- Closes the motor side of a gearbox and carries the lower ends of two gear shafts.
- Datum: motor axis, and the joint face with the motor at Z 0; the gears lie above.
- Seat in the gearbox: a 73 mm bore, stopping at Z 5.
- Bushes, 10 mm body reaching 4 mm below Z 5, 14 mm flange above it: at (0, 17.56) and (15.31, 3.48). Each takes up to 160 N sideways.
- M3 countersunk screws at (22, -22), (-22, -22) and (-22, 22); a 3 mm dowel at (23, 23).
- A motor pinion 8.7 mm across passes through the middle.
- Motor below: its pilot, 67 mm inside, rises to Z 2. Inside that, a dish has its floor at Z -2, with a 12.6 mm collar round the shaft up to Z -0.5. Oil must drip outside the collar.
- 5,000 a year.

The two bush seats set the gears' axis distances, so they, the rim, the face and the dowel hole are all cut in one set-up on an A380 die casting. The rim is 72.97 mm, a close fit in the 73 mm bore.

There are only 3 mm between the seat and the motor's pilot, so the disc is 2.5 mm thick. The bushes need more depth, and I find it inside the pilot: 15 mm bosses go down to Z -1, still 1 mm above the dish. A ring of 53 mm, 2.2 mm thick, joins the bosses and stiffens the disc against the 160 N loads. Each bush bore is 4.3 mm deep and blind, which keeps grease in.

The middle opening clears the pinion and flares downward at 22° to 13.4 mm. Oil that runs down its edge therefore drips outside the 12.6 mm collar.

The model, in build123d:

```python
"""Bearing plate."""

from functools import cache
from math import acos, cos, degrees, hypot, radians, sin, tan
from typing import NamedTuple
from build123d import *

PILOT_D = 73
STOCK = 0.5  # on the machined faces of die castings
CAST_FILLET = 0.8
LEAD_IN = 0.4


class Gear(NamedTuple):
    module: float
    teeth: int
    shift: float
    helix: float = 0

    @property
    def pitch_r(self):
        return self.module * self.teeth / cos(radians(self.helix)) / 2

    @property
    def tip_r(self):
        return self.pitch_r + self.module * (1 + self.shift)

    @property
    def root_r(self):
        return self.pitch_r - self.module * (1.25 - self.shift)

    @property
    def twist(self):
        """Degrees that a tooth turns in one millimetre of face."""
        return degrees(tan(radians(self.helix)) / self.pitch_r)


MOTOR_PINION, FIRST_WHEEL = Gear(0.6, 11, 0.4, 20), Gear(0.6, 44, -0.4, -20)
SECOND_PINION, SECOND_WHEEL = Gear(0.8, 13, 0.4), Gear(0.8, 39, -0.4)
THIRD_PINION, FINAL_WHEEL = Gear(1, 12, 0.4), Gear(1, 36, -0.4)
OUTPUT_OFFSET = 15
FIRST_AT = (0, MOTOR_PINION.pitch_r + FIRST_WHEEL.pitch_r)
SECOND_CENTRES = SECOND_PINION.pitch_r + SECOND_WHEEL.pitch_r
THIRD_CENTRES = THIRD_PINION.pitch_r + FINAL_WHEEL.pitch_r
TRAIN_SPAN = FIRST_AT[1] + OUTPUT_OFFSET
SECOND_ANGLE = acos((THIRD_CENTRES**2 + TRAIN_SPAN**2 - SECOND_CENTRES**2) / (2 * THIRD_CENTRES * TRAIN_SPAN))
SECOND_AT = (THIRD_CENTRES * sin(SECOND_ANGLE), THIRD_CENTRES * cos(SECOND_ANGLE) - OUTPUT_OFFSET)
CLUSTERS_AT = (FIRST_AT, SECOND_AT)
BUSH_OD = 10
BUSH_L = 6
BUSH_FLANGE_T = 2
PIN_D = 3
PIN_SLIP = 0.03
M3_CLEAR = 3.4
PLATE_Z, PLATE_T = 5, 2.5  # the plate's inner face
PLATE_PLAY = 0.03
PLATE_SCREWS_AT = ((22, -22), (-22, -22), (-22, 22))
PLATE_DOWEL_AT = (23, 23)
PLATE_RING_D, PLATE_RING_T, PLATE_BOSS_D, PLATE_BOSS_H, PLATE_OPENING = 53, 2.2, 15, 3.5, 11
PLATE_DRIP = 22  # the opening flares by this angle, so that oil drips off outside the shield's collar
PLATE_SINK_D = 6.72  # ISO 10642 M3
TOP = (Align.CENTER, Align.CENTER, Align.MAX)
FLIP = Rot(180, 0, 0)


def slope(angle):
    return tan(radians(angle))


def half_section(*points):
    """A section of (radius, height) points, to revolve about Z."""
    with BuildSketch(Plane.XZ) as section:
        Polygon(*points, align=None)
    return section.sketch


def cone(d, z0, z1, draft):
    """A round boss or core, d across at z0, that narrows by its draft toward z1 (widens, if the draft is negative)."""
    with BuildPart() as boss:
        revolve(half_section((0, z0), (d / 2, z0), (d / 2 - abs(z1 - z0) * slope(draft), z1), (0, z1)), Axis.Z)
    return boss.part


def rounded_core(core, end):
    """A core with the edge of its upper (-1) or lower (0) end rounded."""
    return core.solid().fillet(CAST_FILLET, core.edges().group_by(Axis.Z)[end])


def seat(d, depth, lead_in=LEAD_IN):
    """A bore that goes down from z = 0, with its lead-in."""
    with BuildPart() as bore:
        revolve(half_section((0, 0), (d / 2 + lead_in, 0), (d / 2, -lead_in), (d / 2, -depth), (0, -depth)), Axis.Z)
    return bore.part


PLATE_BACK = PLATE_Z - PLATE_T
PLATE_BORE_DEPTH = BUSH_L - BUSH_FLANGE_T + 0.3


@cache
def plate_casting():
    low = PLATE_BACK - PLATE_BOSS_H
    with BuildPart() as casting:
        add(cone(PILOT_D + 2 * STOCK, PLATE_Z + STOCK, PLATE_BACK, 3))
        add(cone(PLATE_RING_D, low, PLATE_BACK, -5))
        fillet(casting.edges().filter_by_position(Axis.Z, PLATE_BACK, PLATE_BACK).sort_by(SortBy.RADIUS)[0], CAST_FILLET)
        with BuildSketch(Plane.XY.offset(low)) as hollow:
            Circle(PLATE_RING_D / 2 - PLATE_RING_T)
            for x, y in CLUSTERS_AT:  # the bushes' bosses run out to the ring
                SlotCenterPoint((2 * x, 2 * y), (x, y), PLATE_BOSS_D, mode=Mode.SUBTRACT)
            fillet([v for v in hollow.vertices() if v.Y > -5 and abs(v.Y) > 0.1 and hypot(v.X, v.Y) > PLATE_RING_D / 2 - PLATE_RING_T - 0.01], 1.5)
        add(rounded_core(extrude(amount=PLATE_BOSS_H, taper=5, mode=Mode.PRIVATE), -1), mode=Mode.SUBTRACT)
        with Locations(*CLUSTERS_AT):
            add(rounded_core(cone(BUSH_OD - 0.6, PLATE_Z + STOCK, PLATE_Z - PLATE_BORE_DEPTH + STOCK, 5), 0), mode=Mode.SUBTRACT)
        add(cone(PLATE_OPENING, PLATE_Z + STOCK, PLATE_BACK, -PLATE_DRIP), mode=Mode.SUBTRACT)
    return casting.part


@cache
def make_bearing_plate():
    with BuildPart() as plate:
        add(plate_casting())
        with Locations((0, 0, PLATE_Z)):
            Cylinder((PILOT_D - PLATE_PLAY) / 2, 2 * PLATE_Z, align=TOP, mode=Mode.INTERSECT)
        chamfer(plate.faces().sort_by(Axis.Z)[-1].outer_wire().edges(), LEAD_IN)
        with Locations(*[(*at, PLATE_Z) for at in CLUSTERS_AT]):
            add(seat(BUSH_OD, PLATE_BORE_DEPTH), mode=Mode.SUBTRACT)
        with Locations((*PLATE_DOWEL_AT, PLATE_Z)):
            add(seat(PIN_D + PIN_SLIP, PLATE_T, 0.3), mode=Mode.SUBTRACT)
        with Locations(*[Pos(*at, PLATE_BACK) * FLIP for at in PLATE_SCREWS_AT]):
            CounterSinkHole(M3_CLEAR / 2, PLATE_SINK_D / 2, PLATE_T + 1, 90)
    return plate.part


result = make_bearing_plate()
```
